Please design the output shaft of a small sealed servo; 5,000 a year. Heights are from the shaft's tail end.

- Ball bearings with 6 mm bores: one at 0.4 to 2.9, one at 14.4 to 17.9. The shaft needs 0.1 mm end float between them.
- It is driven by a 12-tooth pinion, module 0.4, shift +0.45, 9.8 mm away, with teeth from 7.1 to 11.9. The ratio is 37:12. The gear room is 15.6 mm across and starts at 7.0.
- From 11.9 to 14.0 a wheel on the pinion's axis comes within 3.62 mm of the shaft's axis.
- A 6 x 1 mm O-ring seals on the shaft at 18.1 to 19.1 and is fitted over the top end.
- The case ends at 19.7. Above it, up to 23.7, sits a standard 25-tooth horn, 5.9 mm across, with an M3 screw.
- The tail takes a magnet holder with a stem 2.98 mm across and 2.6 mm long.

Peak torque is 2.16 N m, with 108 N sideways at the tip. The top end stands in salt spray.

Salt spray at one end and a loaded gear in the middle point to one hardenable stainless steel, so I make shaft and gear in one piece. Plain 420 doesn't stand up to the salt: it pits, worst where it is left soft, and pits under the O-ring would let water in. I use X30CrMoN15-1 (1.4108), whose pitting index (% Cr + 3.3 x % Mo + 16 x % N) is about 25, against 13 for 420. It is hardened right through to 58 HRC, with a deep freeze at -80 °C after the quench, and tempered at about 180 °C, since a hot temper would cost it that resistance. It is turned, the gear is hobbed, the whole shaft is hardened, and the journals are ground to 5.995 mm.

The gear has 37 teeth and is 15.24 mm over the tips, which just clears the room. It is 4.5 mm wide, inside the pinion's teeth, and carries 2.16 N m / 7.4 mm = 292 N. The shoulders are 6.8 mm across, to pass the wheel beside them, with R0.5 fillets at the gear.

The O-ring has to slide on from the top. The spline is smaller than the ring's 6 mm bore, and a 20-degree lead-in, rounded into the journal, guides the ring on without cutting it. A groove 0.4 mm wide and 5.2 mm across gives the spline cutter its run-out. With the M3 thread inside, that section sees 88 MPa in torsion.

A 3 mm bore, 11 mm deep, takes the magnet holder and saves weight.

CAD program (build123d, mm):

```python
"""Output shaft in X30CrMoN15-1, hardened right through to 58 HRC, its tail end on z = 0 and its tip up. The constants in _Z count from the servo's lowest face, 20.5 below the tail end (TAIL_Z)."""

from math import acos, cos, pi, radians, sin, tan
from typing import NamedTuple
from build123d import *

BASE_Z = 5.2
TOP_Z = BASE_Z + 33.5
DISC_Z = TOP_Z + 1.5
SEAM_CHAMFER = 0.1
LEAD_IN = 0.3
TAP_DRILL = {1.6: 1.25, 2: 1.6, 3: 2.5}
PITCH = {1.6: 0.35, 2: 0.4, 3: 0.5}


class Teeth(NamedTuple):
    module: float
    count: int
    shift: float
    backlash: float  # taken off the tooth; least at the output, where it counts most
    topped_d: float = 0  # a pinion's tips are turned down to leave a land of 0.25 module or more

    @property
    def pitch_d(self):
        return self.module * self.count

    @property
    def tip_d(self):
        return self.topped_d or self.module * (self.count + 2 + 2 * self.shift)

    @property
    def root_d(self):
        return self.module * (self.count - 2.5 + 2 * self.shift)


OUTPUT_GEAR = Teeth(0.4, 37, -0.45, 0.01)
PRESSURE_ANGLE = 20


class Bearing(NamedTuple):
    d: float
    width: float
    inner_ring_d: float
    outer_ring_bore: float
    ball_d: float


UPPER_BEARING = Bearing(13, 3.5, 8, 11, 2)  # 686, 440 N static
LOWER_BEARING = Bearing(10, 2.5, 7.2, 8.8, 1.2)  # MR106, 218 N static
JOURNAL_D = 5.995
SHAFT_FLOAT = 0.1
SHAFT_GLAND_W = 1.2
LIP_T = 0.6
LIP_Z = DISC_Z - LIP_T
UPPER_BEARING_Z = LIP_Z - SHAFT_GLAND_W - UPPER_BEARING.width
LOWER_BEARING_Z = UPPER_BEARING_Z - 14
LOWER_SHOULDER_Z = LOWER_BEARING_Z + LOWER_BEARING.width
PIN_CHAMFER = 0.2
FLANGE_T = 0.25
END_FLOAT = 0.15
WHEEL_3_W = 2.1
OUTPUT_GEAR_W = 4.5
OUTPUT_GAP = 0.25
CEILING_Z = UPPER_BEARING_Z
GEAR_TOP_Z = CEILING_Z - FLANGE_T - END_FLOAT
OUTPUT_GEAR_Z = GEAR_TOP_Z - WHEEL_3_W - OUTPUT_GAP - OUTPUT_GEAR_W
SHOULDER_D, GEAR_FILLET_R = 6.8, 0.5
SPLINE_TEETH, SPLINE_D, SPLINE_ROOT_D, SPLINE_LAND, SPLINE_CHAMFER = 25, 5.9, 5.3, 0.14, 0.4  # for the standard 25T servo horn
JOURNAL_END_Z, RUN_OUT_D, RUN_OUT_W = LIP_Z + 0.3, 5.2, 0.4  # chip room for the spline's cutter, outside the seal
SEAL_LEAD_L, SEAL_LEAD_ANGLE, SEAL_LEAD_R = 0.5, 20, 0.5  # the O-ring's lead-in (ISO 3601-2) rises by more than the squeeze and is rounded into the journal
SEAL_LEAD_Z, SEAL_LEAD_D = JOURNAL_END_Z - SEAL_LEAD_L, JOURNAL_D - 2 * SEAL_LEAD_L * tan(radians(SEAL_LEAD_ANGLE))
TIP_Z = DISC_Z + 4
HORN_THREAD_DEPTH = 5  # M3 horn screw
TAIL_Z, TAIL_BORE_D, TAIL_BORE_DEPTH = LOWER_BEARING_Z - 0.4, 3, 11  # hollow through most of the gear, to save weight
SHAFT_L = TIP_Z - TAIL_Z


def level(z):
    return Plane.XY.offset(z)


def polar(radius, angle):
    return radius * cos(angle), radius * sin(angle)


def half_tooth(teeth, radius):
    """Half the angle that an involute tooth spans at this radius."""
    involute = lambda a: tan(a) - a
    angle, pitch_r = radians(PRESSURE_ANGLE), teeth.pitch_d / 2
    base_r = pitch_r * cos(angle)
    thick = teeth.module * (pi / 2 + 2 * teeth.shift * tan(angle)) - teeth.backlash
    return thick / teeth.pitch_d + involute(angle) - involute(acos(min(base_r / radius, 1)))


def gear_outline(teeth, tip_d=None):
    """Involute spur teeth, the first on +x."""
    root_r, tip_r = teeth.root_d / 2, (tip_d or teeth.tip_d) / 2
    foot_r = max(root_r, teeth.pitch_d / 2 * cos(radians(PRESSURE_ANGLE)))
    radii = [foot_r + (tip_r - foot_r) * k / 4 for k in range(5)]
    step, edges = 2 * pi / teeth.count, []
    for middle in (k * step for k in range(teeth.count)):
        rise, fall = ([polar(r, middle + side * half_tooth(teeth, r)) for r in radii] for side in (-1, 1))
        root = [polar(root_r, middle + turn) for turn in (half_tooth(teeth, root_r), step / 2, step - half_tooth(teeth, root_r))]
        edges += [Edge.make_spline([Vector(p) for p in flank]) for flank in (rise, fall)]
        edges += [Edge.make_three_point_arc(rise[-1], polar(tip_r, middle), fall[-1]), Edge.make_three_point_arc(*root)]
        if foot_r > root_r:
            edges += [Edge.make_line(fall[0], root[0]), Edge.make_line(polar(root_r, middle - half_tooth(teeth, root_r)), rise[0])]
    face = Face(Wire(edges))
    return face if face.normal_at().Z > 0 else -face


def turned(profile, mode=Mode.ADD):
    """Revolves a closed profile of (diameter, z) about z, in the part being built."""
    return revolve(Face(Wire.make_polygon([(d / 2, 0, z) for d, z in profile])), Axis.Z, mode=mode)


def bore(diameter, depth, lead_in=0):
    """A flat-bottomed hole with a 45 degree lead-in, running down from z = 0."""
    with BuildPart(mode=Mode.PRIVATE) as tool:
        mouth = [(diameter + 2 * lead_in, 0), (diameter, -lead_in)] if lead_in else [(diameter, 0)]
        turned([(0, 0), *mouth, (diameter, -depth), (0, -depth)])
    return tool.part


def tapped(size, depth):
    """A blind thread at its major diameter, with the tap drill's hole running on past it."""
    drill, end = TAP_DRILL[size], -depth - 3 * PITCH[size]
    with BuildPart(mode=Mode.PRIVATE) as tool:
        turned([(0, 0), (size, 0), (size, -depth), (drill, -depth), (drill, end), (0, end - drill / 2 / tan(radians(70)))])
    return tool.part


def from_below(x, y, z):
    return Location((x, y, z), (180, 0, 0))


def shaft_profile():
    """The output shaft as turned, (diameter, z) from the tail to the tip."""
    gear_z, upper_z, spline_z = OUTPUT_GEAR_Z, UPPER_BEARING_Z - SHAFT_FLOAT, JOURNAL_END_Z + RUN_OUT_W
    steps = [(JOURNAL_D - 2 * LEAD_IN, TAIL_Z), (JOURNAL_D, TAIL_Z + LEAD_IN), (JOURNAL_D, LOWER_SHOULDER_Z), (SHOULDER_D, LOWER_SHOULDER_Z), (SHOULDER_D, gear_z),
             (OUTPUT_GEAR.tip_d, gear_z), (OUTPUT_GEAR.tip_d, gear_z + OUTPUT_GEAR_W), (SHOULDER_D, gear_z + OUTPUT_GEAR_W), (SHOULDER_D, upper_z),
             (JOURNAL_D, upper_z), (JOURNAL_D, SEAL_LEAD_Z), (SEAL_LEAD_D, JOURNAL_END_Z), (RUN_OUT_D, JOURNAL_END_Z), (RUN_OUT_D, spline_z), (SPLINE_D, spline_z),
             (SPLINE_D, TIP_Z - SPLINE_CHAMFER), (SPLINE_D - 2 * SPLINE_CHAMFER, TIP_Z)]
    return [(d, z - TAIL_Z) for d, z in steps]


def cut_teeth(teeth, z, width):
    """Cuts the tooth gaps into the turned blank that is being built."""
    gaps = Face(Wire.make_circle(teeth.tip_d / 2 + 1), [gear_outline(teeth).outer_wire()])
    return extrude(level(z) * gaps, width, dir=(0, 0, 1), mode=Mode.SUBTRACT)


def spline_points():
    """The serration's flanks, drawn on a little past its diameter."""
    step, tip_r, root_r = 2 * pi / SPLINE_TEETH, SPLINE_D / 2 + 0.02, SPLINE_ROOT_D / 2
    tooth = [(root_r, (SPLINE_LAND / root_r - step) / 2), (tip_r, -SPLINE_LAND / tip_r / 2)]
    tooth += [(r, -a) for r, a in reversed(tooth)]
    return [polar(r, a + k * step) for k in range(SPLINE_TEETH) for r, a in tooth]


spline_z = JOURNAL_END_Z + RUN_OUT_W - TAIL_Z
with BuildPart() as shaft:
    turned([(0, 0), *shaft_profile(), (0, SHAFT_L)])
    shoulders = shaft.edges().filter_by(GeomType.CIRCLE).filter_by(lambda e: abs(2 * e.radius - SHOULDER_D) < 0.001).sort_by(Axis.Z)
    fillet(shoulders[1:3], GEAR_FILLET_R)
    fillet(shaft.edges().filter_by(GeomType.CIRCLE).filter_by(lambda e: abs(2 * e.radius - JOURNAL_D) < 0.001).sort_by(Axis.Z)[-1], SEAL_LEAD_R)
    cut_teeth(OUTPUT_GEAR, OUTPUT_GEAR_Z - TAIL_Z, OUTPUT_GEAR_W)
    with BuildSketch(level(spline_z)):
        Circle(SPLINE_D)
        Polygon(*spline_points(), align=None, mode=Mode.SUBTRACT)
    extrude(amount=SHAFT_L - spline_z, mode=Mode.SUBTRACT)
    add(from_below(0, 0, 0) * bore(TAIL_BORE_D, TAIL_BORE_DEPTH, PIN_CHAMFER), mode=Mode.SUBTRACT)
    with Locations((0, 0, SHAFT_L)):
        add([tapped(3, HORN_THREAD_DEPTH), bore(3, LEAD_IN, SEAM_CHAMFER)], mode=Mode.SUBTRACT)

result = shaft.part
```
